We need the last piece of a robot arm: it carries the tool and houses a small circuit board. z = 0 is the tool's face; z runs back to the wrist.

Tool side: ISO 9409-1-50-4-M6, with the first thread at 20° and the 6 mm dowel at −25°.

Wrist side: a spigot 77.9 mm across reaches from z = 53 down to z = 42, with eight radial M3 threads at z = 46.5, the first at 22.5°. A 7 mm cover ring lies there on an 85 mm seat. The wrist's housing, bore 85.8 mm, turns round you from z = 50.25 to 53.5.

Inside: a board 68 mm across, on two M3 screws 50 mm apart at 90° and 270°. It needs a gripper socket (M8 x 1) through the wall at 90° and a cable gland (M8 x 1.25) at 230°.

Peak moment is 70 N m about any axis. Coolant splashes. 150 a year.

The flange is a cup: tool face outside, board inside, wrist in the open end. Cup, recess and socket share one axis, so it is turned from both ends in 6061-T6, then drilled and tapped. The whole is 53 mm long and 88 mm across.

The floor is 14 mm thick, so the four M6 threads run its full depth. The gripper's M6 x 25 screws reach 12 mm in; a blind hole for them would take 16.5 mm, with the tap's run-out and the drill's point. The 31.5 mm recess is 6 mm deep and leaves 8 mm behind it. The 63 mm face stands 2 mm proud, so tools seat on it alone.

Above the floor the room is 74 mm wide, 3 mm clear of the board all round. That leaves a 7 mm wall, 6 mm under the flats of the socket and the gland, which is thread enough for both at z = 29, above the board.

Coolant has seven ways to the board: six threads, and the wrist's spigot. The four M6 open into the room, so their screws go in with medium threadlocker, which also seals the thread, fresh at each change of tool. On the round wall an 11 mm nut or gland would stand 0.3 mm off at its sides, and a seal under it couldn't close. So each has a flat, 14 mm across and 1 mm deep, for a rubber seal 8 x 11 x 1. Coolant could still creep in along the nut's own thread, so the socket goes in with thread sealant as well. The gap round the neck is open, and the spigot's fit alone doesn't seal, so the spigot goes onto a thin bead of neutral silicone on the shoulder at z = 42.

A 78 mm socket takes the wrist's spigot, and eight countersunk M3 screws hold it under the cover ring. At 70 N m each bears 224 N from torque and up to 449 N from bending, together about 100 N/mm² of shear. The 85 mm neck runs in the housing with 0.4 mm of gap.

CAD program (FreeCAD, mm):

```python
"""Tool flange."""

import math
import FreeCAD as App
import Part
from FreeCAD import Vector

CLEAR = {3: 3.4, 4: 4.5, 5: 5.5, 6: 6.6, 8: 9}
PITCH = {2: 0.4, 3: 0.5, 4: 0.7, 5: 0.8, 6: 1, 8: 1.25}
SUNK_HEAD = 2.24
FLANGE_DROP = 108.5
RING_T = 2.5
LAP = 3
FIT = 0.02
HEAD_SUNK = 0.1

SEAM_R, SEAM_WIDTH, SEAM_COUNT, SEAM_WALL, SEAM_DEEP = 45, 7, 8, 3.5, 1
SEAM_NOSE = SEAM_R - RING_T
SEAM_SOCKET = SEAM_R - RING_T - SEAM_WALL
SEAM_FLOOR = -SEAM_WIDTH / 2 - SEAM_DEEP
SEAM_TIP = SEAM_WIDTH / 2 + LAP

BRANCH_Z = 62
FLANGE_H, FLANGE_R, FLANGE_FLOOR, FLANGE_ROOM, FLANGE_PORT_Z = FLANGE_DROP - BRANCH_Z, 44, 14, 37, 29
ISO_FACE, ISO_RECESS, ISO_BOLTS, DOWEL = 63, 31.5, 25, 6  # ISO 9409-1-50-4-M6
ISO_BOLT_ANGLE = 20  # of the first M6 thread
ISO_DOWEL_ANGLE = ISO_BOLT_ANGLE - 45
TOOL_BOARD_BOLTS = 25
SOCKET_ANGLE, GLAND_ANGLE = 90, 230
PORT_FLAT = (14, 1)  # a 1 mm seal lies on it, under the socket's nut or the gland
X = Vector(1, 0, 0)
Z = Vector(0, 0, 1)
FLIP = App.Rotation(X, 180)


def polar(r, angle, z=0):
    return Vector(r * math.cos(math.radians(angle)), r * math.sin(math.radians(angle)), z)


def circle_of(r, count, z, start=0, up=True):
    """Places on a bolt circle."""
    return [App.Placement(polar(r, start + 360 * k / count, z), App.Rotation() if up else FLIP) for k in range(count)]


def spokes_of(r, count, z=0, start=0):
    """Places round a cylinder, facing outward."""
    angles = [start + 360 * k / count for k in range(count)]
    return [App.Placement(polar(r, angle, z), App.Rotation(Z, polar(1, angle))) for angle in angles]


def section(*corners):
    """A closed outline; a third number at a corner is its chamfer."""
    points = []
    for before, here, after in zip(corners[-1:] + corners[:-1], corners, corners[1:] + corners[:1]):
        at = Vector(here[0], 0, here[1])
        if len(here) > 2:
            for side in (before, after):
                way = Vector(side[0], 0, side[1]) - at
                way.normalize()
                points.append(at + way * here[2])
        else:
            points.append(at)
    return Part.Face(Part.makePolygon(points + points[:1]))


def turned(outline):
    """Revolves an outline of radius and height about z."""
    return outline.revolve(Vector(0, 0, 0), Z, 360)


def drill(part, places, d, depth, tap=False, blind=False, sink=0, counterbore=None, ream=False, pitch=None):
    """Holes that go down from each place: plain, tapped, countersunk, counterbored (diameter, depth) or reamed."""
    pitch = pitch or PITCH.get(d)
    core = d - pitch if tap else d
    drilled = depth + (3 * pitch if tap else 1 if ream else 0) * blind
    if sink:
        mouth = [(sink / 2 + 1, 1), (d / 2, (d - sink) / 2)]
    elif counterbore:
        mouth = [(counterbore[0] / 2, 0.5), (counterbore[0] / 2, -counterbore[1]), (d / 2, -counterbore[1])]
    else:
        mouth = [(d / 2, 0.5)]
    end = [(d / 2, -depth)] + [(core / 2, -depth)] * blind if tap or not blind else []
    end += [(core / 2, -drilled), (0, -drilled - 0.3 * core)] if blind else [(0, -depth)]
    hole = turned(section((0, mouth[0][1]), *mouth, *end))
    return part.cut([hole.transformed(place.toMatrix()) for place in places])


def tool_flange_section():
    h = FLANGE_H
    return section((0, 6), (ISO_RECESS / 2, 6), (ISO_RECESS / 2, 0, 0.5), (ISO_FACE / 2, 0, 0.5), (ISO_FACE / 2, 2), (FLANGE_R, 2, 1.5),
                   (FLANGE_R, h - SEAM_WIDTH / 2), (SEAM_NOSE, h - SEAM_WIDTH / 2), (SEAM_NOSE, h + SEAM_TIP),
                   (SEAM_SOCKET, h + SEAM_TIP, 0.5), (SEAM_SOCKET, h + SEAM_FLOOR),
                   (FLANGE_ROOM, h + SEAM_FLOOR), (FLANGE_ROOM, FLANGE_FLOOR), (0, FLANGE_FLOOR))


socket_places = spokes_of(FLANGE_R, 1, FLANGE_PORT_Z, SOCKET_ANGLE)
gland_places = spokes_of(FLANGE_R, 1, FLANGE_PORT_Z, GLAND_ANGLE)
seam_screws = spokes_of(SEAM_NOSE, SEAM_COUNT, FLANGE_H, 180 / SEAM_COUNT)

flange = turned(tool_flange_section())
flange = drill(flange, circle_of(ISO_BOLTS, 4, 0, ISO_BOLT_ANGLE, up=False), 6, FLANGE_FLOOR, tap=True)  # threadlocker seals them
flange = drill(flange, circle_of(ISO_BOLTS, 1, 0, ISO_DOWEL_ANGLE, up=False), DOWEL - FIT, 7, blind=True, ream=True)
flange = drill(flange, circle_of(TOOL_BOARD_BOLTS, 2, FLANGE_FLOOR, 90), 3, 7, tap=True, blind=True)
flange = drill(flange, socket_places, 8, FLANGE_R - FLANGE_ROOM + 1, tap=True, counterbore=PORT_FLAT, pitch=1)  # with thread sealant
flange = drill(flange, gland_places, 8, FLANGE_R - FLANGE_ROOM + 1, tap=True, counterbore=PORT_FLAT)
flange = drill(flange, seam_screws, CLEAR[3], 4.5, sink=SUNK_HEAD * 3 + 2 * HEAD_SUNK)

result = flange
Part.show(result)
```
